Two threaded rods hang from steel tabs and set the mower's cutting height. Normally the deck's weight pulls them down. If the deck strikes the ground it pushes a rod up instead, with as much as 600 N, and that push must not land on the thin plastic bush in which the rod turns.

Measure down from the tab's underside. The bush, 20 mm outside, sticks out to 12.58 mm. A washer on the rod, 24 mm outside, has its upper face at 12.88 mm and turns with the rod, slowly and by hand. Bring the push from washer to tab, and leave the rod free to turn. Wet grass and grit reach the place, and nobody will grease it. 40 a year.

A loose ring round the bush carries the push straight from washer to tab. I turn and drill it from acetal rod, which slides on steel without grease and does not rust.

The bore is 20.5 mm, so it slips over the 20 mm bush with room to turn. The outside is 25 mm, just wider than the washer. The washer then bears on 122 mm², and 600 N gives 4.9 MPa, which is light work for acetal.

Length is the size that matters. At 12.73 mm the sleeve stands 0.15 mm past the bush, and leaves 0.15 mm of end play under normal load, so the rod turns freely. A sleeve of 12.6 mm would stand only 0.02 mm past the bush. That is too little: 600 N alone squeezes the sleeve by nearly as much, and a tab only 0.1 mm thin leaves the bush 0.08 mm proud of the sleeve, so that the bush takes the push. Even at 12.73 mm, a tab 0.15 mm thinner or thicker would use up one gap or the other. So part each sleeve off at 13.2 mm, measure how far its bush sticks out of the tab, and face the parted end until the sleeve is 0.15 mm longer than that: 12.73 mm at the sizes above. The upper outer edge has a small chamfer.

The model, in CadQuery:

```python
"""Thrust sleeve. z counts up from its lower end, which lies on the washer; its top meets the tab."""

import cadquery as cq

SLEEVE_L = 12.73  # takes the washer's thrust past the bush to the tab; each is faced to 0.15 more than its own bush sticks out
SPACER_D = 25


def turned(profile):
    """Revolves an outline of (diameter, z) corners about z."""
    return (
        cq.Workplane("XZ")
        .polyline([(d / 2, z) for d, z in profile])
        .close()
        .revolve(360, (0, 0), (0, 1))
    )


def bushing(bore, outside, length):
    return turned([(bore, 0), (outside, 0), (outside, length - 0.3), (outside - 0.6, length), (bore, length)])


def make_thrust_sleeve():
    return bushing(SPACER_BORE, SPACER_D, SLEEVE_L)


SPACER_BORE = 20.5

result = make_thrust_sleeve()
```
